- Lid over the processor and sensors of a drone's flight controller. It protects them and takes up their heat.
- Datum: the lid's centre, on the board's upper face.
- Board: 80 mm wide, reaching from 39 mm ahead of the datum to 65 mm behind it. The last 24 mm carry sockets, which must stay free.
- Four gel mounts hold board and lid together, at 35 mm to each side, 34 mm ahead and behind. Their M3 threads begin under the 1.6 mm board and are 4 mm deep; the screws are M3 × 8.
- Three status lights: on the centreline and 8 mm to each side of it, 29 mm ahead. They must be seen.
- There is 30 mm of room above the board, inside a closed housing without airflow.
- 3,000 a year.

Inside a closed housing heat leaves slowly, so I want metal with surface. The lid is die-cast in A380, 84 × 82 mm and 14 mm high, with 2.4 mm walls and nine fins that add 5 mm. The fins are 2.6 mm thick at a 6 mm pitch, with 5° of draft.

A plain ceiling would take up too little heat: it lies 11.6 mm above the board, and 10.1 mm of still air over the processor resists heat over 1,000 times as much as a gap pad. A solid boss therefore comes down from the ceiling, with 3° of draft and 14 mm square at its end. It ends 3 mm above the board, which is 1.5 mm above a processor 1.5 mm high, and squeezes a self-adhesive 2 mm gap pad of 5 W/mK by 25%. The pad must be a soft one: with a modulus of 0.12 MPa it pushes with 0.25 × 0.12 × 14² = 6 N, which hardly bends the board. I ask the board's designer to centre the processor on the datum, in a package 14 mm square and 1.5 mm high.

The lid ends 41 mm behind the datum and leaves the sockets open.

The screws set the corners. An M3 × 8 has to pass the lid and 1.6 mm of board and still hold in the mount. Each corner is therefore sunk into a well with a 3 mm floor, which leaves 3.4 mm of thread. The wells also stand on the board, so the screws press lid, board and mount together without bending anything.

Three 3 mm holes let the lights through. They and the screw holes are drilled in a jig, and the case is powder-painted, except for the boss's end, where paint would hold back the heat.

The part in build123d (millimetres):

```python
"""Flight case."""

from build123d import *

CUT = Mode.SUBTRACT
SIDES = (1, -1)
CLEARANCE_HOLE = {3: 3.4, 4: 4.5, 5: 5.5, 6: 6.6, 8: 8.2}
STATUS_XS, STATUS_Y = (-8, 0, 8), -29
FC_CASE = (84, 82, 14)
FC_SCREWS = (35, 34)


def corners(half, about=(0, 0)):
    return [(about[0] + a * half[0], about[1] + b * half[1]) for a in SIDES for b in SIDES]


def drafted(sketch, z0, z1, draft=0):
    """A sketch at z0, narrowing toward z1."""
    with BuildPart() as p:
        extrude(sketch, abs(z1 - z0), taper=draft)
    return Pos(0, 0, z0) * (p.part if z1 > z0 else p.part.mirror(Plane.XY))


def pad(size, r, z0, z1, draft=0, at=(0, 0)):
    """A block with round corners, of that size at z0 and narrowing toward z1."""
    with BuildSketch() as sketch:
        with Locations(at):
            RectangleRounded(*size, r) if r else Rectangle(*size)
    return drafted(sketch.sketch, z0, z1, draft)


def flight_case_body(inset=0):
    return pad([v - 2 * inset for v in FC_CASE[:2]], 8 - inset, -bool(inset), FC_CASE[2] - inset, 3)


holes = True

# The finned lid of the flight controller, which stands on the board
h = FC_CASE[2]
with BuildPart() as p:
    add(flight_case_body())
    with GridLocations(6, 0, 9, 1):
        add(pad((2.6, 56), 1, h, h + 5, 5, (0, 8)))
    wells = [(x * 1.2, y * 1.2) for x, y in corners(FC_SCREWS)]
    add(flight_case_body(2.4) - [pad((27, 27), 6, h, -1, 3, at) for at in wells], mode=CUT)
    add([pad((23, 23), 4, h, 3, 3, at) for at in wells], mode=CUT)
    add(pad((15, 15), 2, h - 2, 3, 3))  # the boss, 14 square at its end, presses a gap pad onto the processor
    if holes:
        with Locations(*corners(FC_SCREWS)):
            Hole(CLEARANCE_HOLE[3] / 2)
        with Locations(*((x, STATUS_Y) for x in STATUS_XS)):
            Hole(1.5)  # the status lights shine through

result = p.part
```
